The cable lug of a 200 A elbow plug ends in this piece, which takes the current from the barrel below into a probe at right angles. The datum is the crossing of the cable's axis Z and the probe's axis X. An aluminium barrel, 17 mm across, meets it at z = -16.

The probe has a 3/8-16 UNC thread and a 12.7 mm shoulder that seats at x = 6, clamping with up to 11 kN. The thread's end comes out at x = -6. The piece must pass up a 19 mm rubber bore and stay below z = 12. It carries 200 A steadily, and 10 kA for 10 cycles. We need 150,000 a year.

Copper ETP carries the current well, but soft copper would sink under the probe's shoulder. Cold heading forms the flats and hardens the metal to about 250 MPa in the same blow. The seat is 54 mm² outside the 9.6 mm countersink, so 11 kN presses it at about 200 MPa.

The body is 18 mm across, which clears the bore by 0.5 mm a side. Flats 12 mm apart leave a face 13.4 mm wide, just enough for the 12.7 mm shoulder; at 14 mm apart the face would be 11.3 and the shoulder would overhang. The section there is 199 mm² below the hole, or 1 A/mm². Across the middle of the hole 84 mm² is left, which is 2.4 A/mm² even if all 200 A crossed it, and still light for copper.

The lowest 3 mm is 17 mm across, the same as the barrel, so the two faces match for friction welding. Then it tapers out to 18. The hole is tapped through all 12 mm, after the weld, and the top edge is rounded 2 mm to lead it up the rubber.

CAD program (OpenSCAD, mm):

```openscad
// Lug top.

$fn = 96;

LUG_R = 9;
TAB_T = 12;
TAB_H = 20;
TAB_R = 2;
BARREL_R = 8.5;
WELD_Z = -16;
STUB_H = 3;
STUB_TAPER = 1.5;
MOUTH_D = 9.6;  // countersink of the tapped hole
THREAD_D = 9.525;
SEAT_X = TAB_T / 2;  // the probe's shoulder clamps here
eps = 0.01;

// Points of a quarter round, from +x to +y about its centre.
function quarter_round(centre, radius) =
    [for (i = [0 : $fn / 4]) centre + radius * [cos(i * 360 / $fn), sin(i * 360 / $fn)]];

// Half section of the copper below its flats: as thick as the barrel at the weld.
function lug_stub() = [
    [0, WELD_Z],
    [BARREL_R, WELD_Z],
    [BARREL_R, WELD_Z + STUB_H],
    [LUG_R, WELD_Z + STUB_H + STUB_TAPER]
];

module flats(thickness) {
    for (side = [0, 1])
        mirror([side, 0, 0])
            translate([thickness / 2, -LUG_R, -TAB_H / 2])
                cube([2 * LUG_R - thickness / 2, 2 * LUG_R, 1.5 * TAB_H]);
}

// A through hole along X, countersunk at 90 degrees from the seat.
module countersunk_hole() {
    rotate([0, 90, 0]) {
        cylinder(h = 2 * SEAT_X + 2 * eps, d = THREAD_D, center = true);
        translate([0, 0, SEAT_X - MOUTH_D / 2])
            cylinder(h = MOUTH_D / 2 + eps, r1 = 0, r2 = MOUTH_D / 2 + eps);
    }
}

difference() {
    rotate_extrude()
        polygon(concat(
            lug_stub(),
            quarter_round([LUG_R - TAB_R, TAB_H / 2 - TAB_R], TAB_R),
            [[0, TAB_H / 2]]
        ));
    flats(TAB_T);
    countersunk_hole();
}
```
